Two equal plates, 38 mm apart inside, make the rocking fork of a drone's nose wheel. Please design the plate: 200 a year.

The datum is the pivot pin through the leg. With the leg extended, the wheel's M6 axle is 24 mm behind it and 78 mm below. The pin of the link that loads the spring is 20 mm ahead and 48 mm above. Both pins are 5.95 mm, and the fork turns on the pivot by about 38°. A 124 mm tyre, 34 mm wide, runs between the plates.

At the end of the stroke the wheel carries 900 N, and its axle has swung to 67 mm behind the pivot. The link balances that. The plates share the load equally. Expect stones, mud and wet grass.

Three holes in one plane ask for a flat plate, so it is laser-cut from 3 mm 7075-T6, tumbled and anodised against wet grass. The pin holes are reamed to 6 mm, because play there would show at the wheel; the axle hole is 6.4 mm, for a clamped M6 screw.

At the stop the pair carries 900 N x 67 mm = 60 N·m at the pivot, 30 N·m a plate. Two arms 15 mm wide run from the pivot to the other holes. The plate widens to a 20 mm round at the pivot, where the hole takes material away and the moment peaks.

The worst place is where an arm leaves that round, 7 mm from the pivot. There 27.6 N·m on 3 x 15 mm gives 245 MPa, about half the alloy's yield. The plate is flat and its two faces are alike, so one part serves left and right.

CAD program (CadQuery, mm):

```python
"""Fork plate, seen from the side: x runs aft and y up. The pivot, the brief's datum, is at (104, 140)."""

import math
import cadquery as cq

STRUT_Y = 104
PIVOT, LEVER, NOSE_AXLE = (STRUT_Y, 140), (84, 188), (128, 62)  # x, y
FORK_THICK = 3
PIN_D = 6


def disc(d, x=0, y=0):
    return cq.Workplane("XY").center(x, y).circle(d / 2).extrude(FORK_THICK / 2, both=True)


part = disc(20, *PIVOT)
for a, b in ((LEVER, PIVOT), (PIVOT, NOSE_AXLE)):
    arm = (
        cq.Workplane("XY")
        .center((a[0] + b[0]) / 2, (a[1] + b[1]) / 2)
        .slot2D(math.dist(a, b) + 15, 15, math.degrees(math.atan2(b[1] - a[1], b[0] - a[0])))
        .extrude(FORK_THICK / 2, both=True)
    )
    part = part.union(arm)

part = part.cut(disc(PIN_D, *LEVER)).cut(disc(PIN_D, *PIVOT)).cut(disc(6.4, *NOSE_AXLE))

result = part
```
